This upright shaft shakes a sifter: it turns two off-centre weights at 1,400 rpm. We need 120 a year. Heights are from the housing's mounting face.

- Bearings are 35 x 80 x 21 mm, at -51.8 to -30.8 and 66.8 to 87.8 mm. Their outer rings are pressed in.
- The weights are 20 mm thick with 22 mm bores, at -84 to -64 and 100 to 120 mm. Each pulls up to 2.4 kN, acting 14 mm from its inner face.
- The lower weight is clamped at any angle. The upper one is the fixed reference: its 6 mm keyway lies 60 degrees clockwise, seen from above, of the coupling's.
- A coupling with a 16 mm bore and 5 mm keyway comes 20 mm up the lower end, to -89 mm. It brings 3.75 N m.

A weight must not fly off if its clamp slips. The shaft must be able to lengthen as it warms.

The pull turns with the shaft, so each inner ring is always loaded on the same spot and may sit loosely. I grind the journals to a sliding 35 g6 fit, and the shaft can be pushed in and can grow.

It is turned from C45 bar, with milled keyways. The middle is 44 mm thick and 97 mm long, and its shoulders face both inner rings with 0.6 mm of end float. The journals run on to the weights, where they end in shoulders that set the weights' heights.

The 22 mm weight seats are the most stressed: 2.4 kN x 14 mm over 1,040 mm³ is about 32 MPa in bending, which is low for C45 even with notches.

Beyond each weight a 1.3 mm groove takes a circlip, so a slipped clamp can't release it. The grooves lie outside the loaded length. The lower end is a 16 mm stub with a keyway 3 mm deep. The upper seat's keyway is 3.5 mm deep and stops short of the shoulder.

The model, in OpenSCAD:

```openscad
// Weight shaft.

$fn = 96;
eps = 0.01;

EDGE = 0.5;  // chamfer of turned ends

// shaft ends with DIN 6885 keys
STUB_D = 16;
STUB_L = 20;
KEY_W = 5;
KEY_L = 16;
KEY_DEPTH = 3;

BEARING_BORE = 35;
BEARING_W = 21;
HOUSING_LOW = -52;
HOUSING_HIGH = 88;
CAP_GAP = 0.2;
RING_SEAT_L = BEARING_W + CAP_GAP;
JOURNAL_D = BEARING_BORE - 0.02;
END_FLOAT = 0.6;
BEARINGS = [HOUSING_LOW + CAP_GAP, HOUSING_HIGH - RING_SEAT_L];
WEIGHT_T = 20;
WEIGHT_BORE = 22;
WEIGHTS = [-84, 100];
LEAD = 40;
LEAD_RANGE = 120;
TICK_STEP = 10;
TICKS = [for (a = [-LEAD_RANGE / 2 : TICK_STEP : LEAD_RANGE / 2]) a];
// lower and upper weight, in degrees anticlockwise from the coupling's keyway,
// seen from above; the upper one is keyed
WEIGHT_BEARINGS = [TICKS[0] + LEAD, TICKS[0]];
TOP_KEY_W = 6;
TOP_KEY_DEPTH = 3.5;
GROOVE_D = 21;
GROOVE_W = 1.3;
CLIP_PLAY = 0.1;
SHAFT_TIP = 4;
GROOVES = [WEIGHTS[0] - CLIP_PLAY - GROOVE_W, WEIGHTS[1] + WEIGHT_T + CLIP_PLAY];
SHAFT_D = 44;
SHAFT_LOW = WEIGHTS[0] - SHAFT_TIP - 1 - STUB_L;
SHAFT_HIGH = WEIGHTS[1] + WEIGHT_T + SHAFT_TIP;

// Diameter, start and end of each step, from the bottom.
function shaft_steps() =
    let (
        levels = [SHAFT_LOW, WEIGHTS[0] - SHAFT_TIP, WEIGHTS[0] + WEIGHT_T,
                  BEARINGS[0] + BEARING_W, BEARINGS[1] - END_FLOAT, WEIGHTS[1], SHAFT_HIGH],
        seat = WEIGHT_BORE - 0.03,
        diameters = [STUB_D - 0.02, seat, JOURNAL_D, SHAFT_D, JOURNAL_D, seat]
    )
    [for (i = [0 : len(diameters) - 1]) [diameters[i], levels[i], levels[i + 1]]];

// The outline of one step, from its low end to its high end.
// the shaft is widest around z = 0, so each step's free end faces away from there
function step_outline(r, low, high) = concat(
    low < 0 ? [[r - EDGE, low], [r, low + EDGE]] : [[r, low]],
    high > 0 ? [[r, high - EDGE], [r - EDGE, high]] : [[r, high]]
);

// A place on a shell, with its z axis pointing outward.
module radial(r, bearing, z) {
    rotate([0, 0, bearing])
        translate([r, 0, z])
            rotate([0, 90, 0])
                children();
}

module make_key(width) {
    linear_extrude(width)
        hull()
            for (side = [-1, 1])
                translate([side * (KEY_L - width) / 2, 0])
                    circle(d = width);
}

module turned_shaft() {
    rotate_extrude()
        polygon(concat(
            [[0, SHAFT_LOW]],
            [for (s = shaft_steps()) each step_outline(s[0] / 2, s[1], s[2])],
            [[0, SHAFT_HIGH]]
        ));
}

module groove() {
    difference() {
        cylinder(h = GROOVE_W, r = GROOVE_D / 2 + 1);
        translate([0, 0, -eps])
            cylinder(h = GROOVE_W + 2 * eps, d = GROOVE_D);
    }
}

difference() {
    turned_shaft();

    for (z = GROOVES)
        translate([0, 0, z])
            groove();

    radial(STUB_D / 2 - KEY_DEPTH, 0, SHAFT_LOW + STUB_L / 2)
        make_key(KEY_W);

    radial(WEIGHT_BORE / 2 - TOP_KEY_DEPTH, WEIGHT_BEARINGS[1], WEIGHTS[1] + WEIGHT_T / 2)
        make_key(TOP_KEY_W);
}
```
